A gripper hangs from a cylinder rod. This parallel member stops it turning and carries its lines.

Datum: the top of the block that holds the gripper.

- Foot: M16 × 1.5, 16 mm into the block, with a 5 mm locknut above. A screw with a 2.5 mm tip enters from the front, 11 mm down, and must fix the angle wherever the thread ends.
- Guide: two plain 16 mm bushes; 550 mm stroke.
- Stopper: 24 mm high, clamped with its middle 195 to 745 mm up. A 2.5 mm tip from behind keys it at every height. A 1 mm circlip limits it at the top.
- Inside: a 4 mm hose and a 2.5 mm lead, held by a Pg 7 gland with 6 mm of thread.
- Load: 73 N m at the lower bush in a jam.
- 300 a year.

The member must bend like a rod yet be hollow. At 16 mm outside and 11 mm inside it has 312 mm³, so 73 N m gives 234 MPa, and about 250 MPa where the keyway cuts the skin. That calls for 42CrMo4. The outside is ground and hard chromed to run in the bushes.

The pipe is 777 mm long: 16 mm in the block, then up past the stopper's highest place to the circlip and gland. The 11 mm bore takes hose and lead side by side.

The foot is threaded for 24 mm, enough for block and locknut. A small window in its front wall takes the screw's tip. It allows 2 mm of height, more than the 1.5 mm pitch, so the angle can be set wherever the thread comes to rest.

A keyway 2.6 mm wide runs along the back over the stopper's whole range. It is only 1.2 mm deep, which leaves 1.3 mm of wall. The top is tapped Pg 7, 8 mm deep.

The part in build123d (millimetres):

```python
"""Side pipe. It stands on z = 0, which is 16 mm below the top of the block."""

import functools
import itertools
import math
from typing import NamedTuple
from build123d import *

DOWN = (0, 0, -1)
G18 = 9.73  # pipe thread G1/8, ISO 228
PG7 = 12.5  # gland thread Pg 7, DIN 40430
COARSE = {3: 0.5, 4: 0.7, 5: 0.8, 6: 1, 8: 1.25, 10: 1.5, 16: 2, G18: 0.907, PG7: 1.27}
DRILL_POINT = 140
LEAD_IN = 0.5  # at the mouth of each fit
TAP_RUN = 3  # pitches of plain hole under a blind thread


class Bore(NamedTuple):
    """A hole that starts at a point and runs the given way: drilled, tapped, reamed, sunk, flat (a counterbore) or seat (a fit)."""

    kind: str
    at: tuple
    way: tuple
    d: float
    depth: float
    blind: bool = False
    fine: float = 0

    @property
    def pitch(self):
        return self.fine or COARSE[self.d]

    @property
    def core(self):
        return round(self.d - self.pitch, 1)

    def point(self, depth):
        return tuple(a + w * depth for a, w in zip(self.at, self.way))


@functools.cache
def hole_shape(hole):
    """What a hole takes away, from z = 0 upward."""
    rows = [(hole.d, 0), (0, hole.d / 2)] if hole.kind == "sunk" else [(hole.d, 0), (hole.d, hole.depth)]
    if hole.kind in ("seat", "reamed"):
        rows[:1] = [(hole.d + 2 * LEAD_IN, 0), (hole.d, LEAD_IN)]
    if hole.blind and hole.kind == "tapped":
        rows += [(hole.core, hole.depth), (hole.core, hole.depth + TAP_RUN * hole.pitch)]
    if hole.kind != "sunk":
        rows += [(0, rows[-1][1] + hole.blind * rows[-1][0] / 2 / math.tan(math.radians(DRILL_POINT / 2)))]
    with BuildPart() as shape:
        revolve(half_section(rows, [(0, 0)]), Axis.Z)
    return shape.part


def cut_holes(holes):
    """Cuts a table of holes into the piece that is being built, each pattern of like holes at once."""
    for like, pattern in itertools.groupby(holes, lambda hole: hole._replace(at=None, way=None)):
        with Locations(*[Plane(hole.at, z_dir=hole.way) for hole in pattern]):
            add(hole_shape(like), mode=Mode.SUBTRACT)


def half_section(outside, inside=None):
    """The half section of a turned piece, from (diameter, z) points that rise in z."""
    inside = inside or [(0, outside[0][1]), (0, outside[-1][1])]
    with BuildSketch(Plane.XZ) as half:
        Polygon(*[(d / 2, z) for d, z in outside + inside[::-1]], align=None)
    return half.sketch


def plain(d, z0, z1, edge=0.5):
    """A plain diameter, with its ends chamfered; a negative edge suits a bore."""
    return [(d - 2 * edge, z0), (d, z0 + abs(edge)), (d, z1 - abs(edge)), (d - 2 * edge, z1)] if edge else [(d, z0), (d, z1)]


def ring_section(inner, outer, z0, z1):
    return half_section([(outer, z0), (outer, z1)], [(inner, z0), (inner, z1)])


def about(size, middle=0):
    return (middle - size / 2, middle + size / 2)


def groove_outside(grooves, d):
    for root, z, width in grooves:
        revolve(ring_section(root, d, z, z + width), Axis.Z, mode=Mode.SUBTRACT)


def across(y):
    """The plane square to y, with x and z as its own axes; it looks to the front."""
    return Plane.XZ.offset(-y)


TUBE_OD = 30
PIPE_OD = 16
CHROME = 0.04  # rod and pipe are ground under size by this, and plated
END_TOP = -142
PIPE_GLAND_H = 19
PIPE_GLAND_THREAD_L = 6
PIPE_IN, PIPE_TOP, PIPE_BORE = 16, 638 - PIPE_GLAND_H, 11
PIPE_L = PIPE_TOP - END_TOP + PIPE_IN
PIPE_OUTSIDE = plain(PIPE_OD - CHROME, 0, PIPE_L, 1)
PIPE_GROOVE = (15.2, PIPE_L - 4, 1.1)  # DIN 471
PIPE_HOLES = [Bore("tapped", (0, 0, PIPE_L), DOWN, PG7, PIPE_GLAND_THREAD_L + 2)]
DOG_D = 2.5
SET_SCREW_Z = -11
KEYWAY_W, KEYWAY_FLOOR, KEYWAY_Z = DOG_D + 0.1, 6.8, (208, PIPE_L - 12)
PIPE_WINDOW_Z = about(2, PIPE_IN + SET_SCREW_Z)  # it takes up the thread's last turn

with BuildPart() as pipe:
    revolve(half_section(PIPE_OUTSIDE, plain(PIPE_BORE, 0, PIPE_L, 0)), Axis.Z)
    groove_outside([PIPE_GROOVE], TUBE_OD)
    cut_holes(PIPE_HOLES)
    for floor, ends, side in ((KEYWAY_FLOOR, KEYWAY_Z, -1), (0, PIPE_WINDOW_Z, 1)):
        with BuildSketch(across(floor)):
            SlotCenterPoint((0, sum(ends) / 2), (0, ends[1]), KEYWAY_W)
        extrude(amount=side * PIPE_OD, mode=Mode.SUBTRACT)

result = pipe.part
```
